Here is the front wall of a gear pump for resin and hardener. Datum: the face toward the gears, midway between their axes, x across, y up, mm.

Two gears, module 1 with 20 teeth at 20°, run against this face on axes at y ±10. The upper one sits on a turning 8 mm shaft, which reaches 6 into the plate and needs a bush 10 x 6. The lower one turns on a fixed 8 mm pin, also 6 in. Around the gears lies a plate 66 wide, y −30 to 33, that seals metal to metal.

On the other side a port block has bores of 6 at x ±8.5, y 0 (suction at −8.5) with O-rings 10 across, M5 threads at (±25, ±22) and 5 mm pin holes at (±25, −8), 5 deep. The pins line up the whole stack. Pressure reaches 25 bar. Resin trapped between meshing teeth needs a way out. Two per machine, 400 a year.

The gears' side has to seal without a gasket and carries running gears, and the other side closes on O-rings, so the plate is pre-hardened 42CrMo4, ground on both sides and nickel-plated. At 10 mm thick it takes seats 6.5 mm deep and still keeps 2.9 mm of steel under their drilled floors. The shaft's end is so closed in, without a seal at the front.

All reamed holes, for bush, idle pin and dowels, are made in the first set-up, because their spacing sets the gears' mesh. Idle pin and dowels are pressed in here.

Two pairs of teeth in contact shut in a pocket. At its smallest their contacts stand π x cos² 20° = 2.77 mm apart in x. A groove 4 mm wide and 1 mm deep runs from each port toward the mesh, and 2.6 mm is left between the two. Both grooves have square ends: a straight edge at x ±1.3 from y −1.25 to 1.25, with corners of radius 0.75 from a 1.5 mm cutter. Round ends would leave 2.6 mm only at y 0. The pocket lies near the teeth's tips, at about y ±1, and there 2 x (3.3 − √(2² − 1²)) = 3.14 mm would be left, 0.37 mm more than the pocket spans. At its smallest the pocket would so be all but shut off from both ports, and its resin squeezed. With square ends the pocket always has a way out to one port, and the direct path between the ports opens only briefly.

CAD program (CadQuery, mm):

```python
"""Pump front plate. A groove from each port reaches the mesh: what the teeth shut in leaves by the delivery side, and the pocket fills again from the suction side. z counts from the port block's side, so the face toward the gears is at z = 10."""

import cadquery as cq

SIDES = (-1, 1)
CLEARANCE = {3: 3.4, 4: 4.5, 5: 5.5, 6: 6.6, 8: 9}
DOWEL = 5
PRESS = -0.02
LEAD_IN = 0.4
SHAFT_D = 8
PUMP_W = 66
PUMP_TOP = 33
PUMP_UNDER = -30
PORT_X = 8.5
STACK = (0, 10, 18, 30)  # faces of front, gear and back plate
MODULE = 1
GEAR_TEETH = 20
GEAR_Y = MODULE * GEAR_TEETH / 2
PUMP_SCREWS = [(s * 25, k * 22) for s in SIDES for k in SIDES]
PUMP_DOWEL_X = 25
PUMP_DOWEL_Y = -8
PORT_D = 6
BUSH = (10, 6)
TRAP_W = 4
TRAP_DEPTH = 1
TRAP_LAND = 2.6
TRAP_R = 0.75  # corners that a 1.5 mm cutter leaves
REAM_ROOM = 0.6  # a blind hole is drilled so much deeper than it is reamed

PORTS = [(s * PORT_X, 0) for s in SIDES]
PUMP_DOWELS = [(s * PUMP_DOWEL_X, PUMP_DOWEL_Y) for s in SIDES]


def ream(plate, spots, d, depth=None):
    """Reamed holes with a lead-in, through or with a flat end."""
    plate = plate.pushPoints(spots).cskHole(d, d + 2 * LEAD_IN, 90, depth)
    if depth is not None:
        pilot = round(d - 0.2, 1)
        plate = plate.pushPoints(spots).hole(pilot, depth + REAM_ROOM)
    return plate


face = STACK[1]

# The outline, clamp holes and dowel holes that the three plates share
plate = (
    cq.Workplane("XY", origin=(0, PUMP_UNDER, STACK[0]))
    .box(PUMP_W, PUMP_TOP - PUMP_UNDER, face - STACK[0], centered=(True, False, False))
    .edges("|Z")
    .fillet(1)
    .faces(">Z")
    .workplane(origin=(0, 0, face))
    .pushPoints(PUMP_SCREWS)
    .hole(CLEARANCE[5])
)
plate = ream(plate, PUMP_DOWELS, DOWEL + PRESS)
plate = plate.pushPoints(PORTS).hole(PORT_D)

# grooves with square ends, so that the land is no wider near the teeth's tips than at y 0
grooves = (
    cq.Workplane("XY", origin=(0, 0, face - TRAP_DEPTH))
    .pushPoints([(s * (TRAP_LAND / 2 + PORT_X) / 2, 0) for s in SIDES])
    .rect(PORT_X - TRAP_LAND / 2, TRAP_W)
    .extrude(TRAP_DEPTH)
    .edges("|Z")
    .fillet(TRAP_R)
)
plate = plate.cut(grooves)

plate = ream(plate, [(0, GEAR_Y)], BUSH[0], BUSH[1] + 0.5)
plate = ream(plate, [(0, -GEAR_Y)], SHAFT_D + PRESS, BUSH[1] + 0.5)

result = plate
```
